- Closes the end of a robot's wrist pivot, so that dust stays off the nut and the shaft's end.
- Datum: the machined face of the forearm's fork, 90 mm across, with the pivot's axis in its middle.
- Inside: a locknut, 52 mm across, reaches 9 mm out of the face; the shaft's end reaches 11 mm.
- Six M5 threads, 12 mm deep, on a 74 mm circle, the first at 0°.
- Nothing turns against the cap. It carries no load except knocks from sacks and pallets.
- Fertiliser and cement dust; it comes off when the pivot's bearings are adjusted.
- 300 a year.

A cover that only takes knocks can be light, and it hangs at the far end of the arm. So I turn it from 6061 bar and paint it against the dust.

The recess follows what it hides. It is 54 mm across and 12 mm deep, which leaves 1 mm round the nut and 1 mm over the shaft's end. The cap is 15 mm thick, so 3 mm of crown remains. Its 86 mm outside stays within the fork's machined face, and a flat ring 15 mm wide seats on that face.

Six counterbores put the screw heads 3 mm below the surface, where a pallet's edge can't catch them. Under each head 7 mm of metal is left, so an M5 x 16 screw reaches 9 mm into the fork. The outer edge has a 1.5 mm chamfer.

The part in CadQuery (millimetres):

```python
"""Fork cap."""

import cadquery as cq

EYE_RADIUS = 43
CAP_THICK = 12
CLEAR = {3: 3.4, 4: 4.5, 5: 5.5, 6: 6.6, 8: 9, 10: 11, 12: 13.5, 16: 17.5, 20: 22}
COUNTERBORE = {5: 10, 6: 11, 8: 14, 10: 18, 12: 20, 16: 26, 20: 40}

CAP_CIRCLE = 37

result = (
    cq.Workplane("XY")
    .circle(EYE_RADIUS)
    .extrude(15)
    .faces("<Z")
    .workplane()
    .circle(27)
    .cutBlind(-CAP_THICK)
    .faces("<Z")
    .edges()
    .chamfer(0.5)
    .faces(">Z")
    .edges()
    .chamfer(1.5)
    .faces(">Z")
    .workplane(origin=(0, 0, 0))
    .polarArray(CAP_CIRCLE, 0, 360, 6)
    .cboreHole(CLEAR[5], COUNTERBORE[5], 15 - (CAP_THICK - 5))
)
```
